A rover's side beam swings freely on a 25 mm shaft. This piece sits between beam and bearing, sets their distance, and ends the swing at 30° either way.

Datum: shaft axis, with z = 0 on the beam's inner face.
- The bearing's inner ring, 32 mm across, starts at z = 15.5, flush with the face of its fixed housing.
- The housing is 60 mm wide. Its flat sides run from 18 mm below the axis to 34 mm above.
- The beam offers two M6 threads on its centreline, 46 mm either side of the axis. It is 100 mm deep.
- At the stop, a wheel at peak pull turns the beam with 182 N m.
- Four a year, for a sandy yard.

Two jobs share one milled piece of 6061-T6: a spacer on the shaft and a fork round the housing.

The plate is 112 × 48 × 14 mm, which leaves 1.5 mm to the housing's face. Only a 31 mm boss goes on to z = 15.5, so it touches the bearing's inner ring and nothing that stands still.

A lug at each end rises to 30 mm and overlaps the housing by 14.5 mm. Its inner side has two flats, angled so that one lies flat on the housing's side at exactly 30°. A plain square lug would hit with an edge. Contact is centred about 25 mm from the axis, so 182 N m makes about 7 kN. Over roughly 14 × 14.5 mm that is 35 MPa.

The M6 screws pass through the lugs, 92 mm apart, and take 182 / 0.092 = 2 kN each.

The model, in OpenSCAD:

```openscad
// Side stop.

$fn = 96;

SIDE_SWING = 30;
CLEAR_6 = 6.6;  // ISO 273 medium
BEAM_CORE = 35;
SKIN_T = 2;
BEAM_FACE = BEAM_CORE / 2 + SKIN_T;
// bogie stop
FORK_L = 112;
FORK_W = 48;
FORK_T = 14;
FORK_H = 30;
FORK_SCREW = 46;
SHAFT_R = 12.5;
HOUSING_W = 60;
HOUSING_NEAR = 35;
HOUSING_TOP = 34;
eps = 0.01;

function polar(r, angle) = [r * cos(angle), r * sin(angle)];

function unit(v) = v / norm(v);

// Centre of the radius r that rounds corner p between its neighbours a and b.
function corner_centre(a, p, b, r) =
    let (u = unit(a - p), v = unit(b - p))
    p + (u + v) * r / abs(u[0] * v[1] - u[1] * v[0]);

module drill(points, d, depth) {
    for (p = points)
        translate([p[0], p[1], -eps])
            cylinder(d = d, h = depth + 2 * eps);
}

// A block centred on the origin, with upright edges of that radius.
module block(x, y, z, radius) {
    linear_extrude(z)
        offset(r = radius)
            square([x - 2 * radius, y - 2 * radius], center = true);
}

// A convex outline through corners [u, v, radius].
module outline(points) {
    n = len(points);
    xy = [for (p = points) [p[0], p[1]]];
    hull()
        for (i = [0 : n - 1])
            translate(corner_centre(xy[(i + n - 1) % n], xy[i], xy[(i + 1) % n], points[i][2]))
                circle(r = points[i][2]);
}

swing = SIDE_SWING;

end = FORK_L / 2;
apex = HOUSING_W / 2 / cos(swing);
shoulder = polar(HOUSING_W / 2, -swing) + polar(HOUSING_TOP - 1, 90 - swing);
x = shoulder[0];
y = shoulder[1];

module fork() {
    difference() {
        union() {
            block(FORK_L, FORK_W, FORK_T, radius = 3);
            cylinder(d = 31, h = HOUSING_NEAR - BEAM_FACE);
            for (s = [-1, 1])
                linear_extrude(FORK_H)
                    outline([
                        [s * apex, 0, 2],
                        [s * x, y, 1],
                        [s * end, y, 2],
                        [s * end, -y, 2],
                        [s * x, -y, 1]
                    ]);
        }
        drill([[0, 0]], 2 * SHAFT_R + 0.1, FORK_H);
        drill([for (s = [-1, 1]) [s * FORK_SCREW, 0]], CLEAR_6, FORK_H);
    }
}

fork();
```
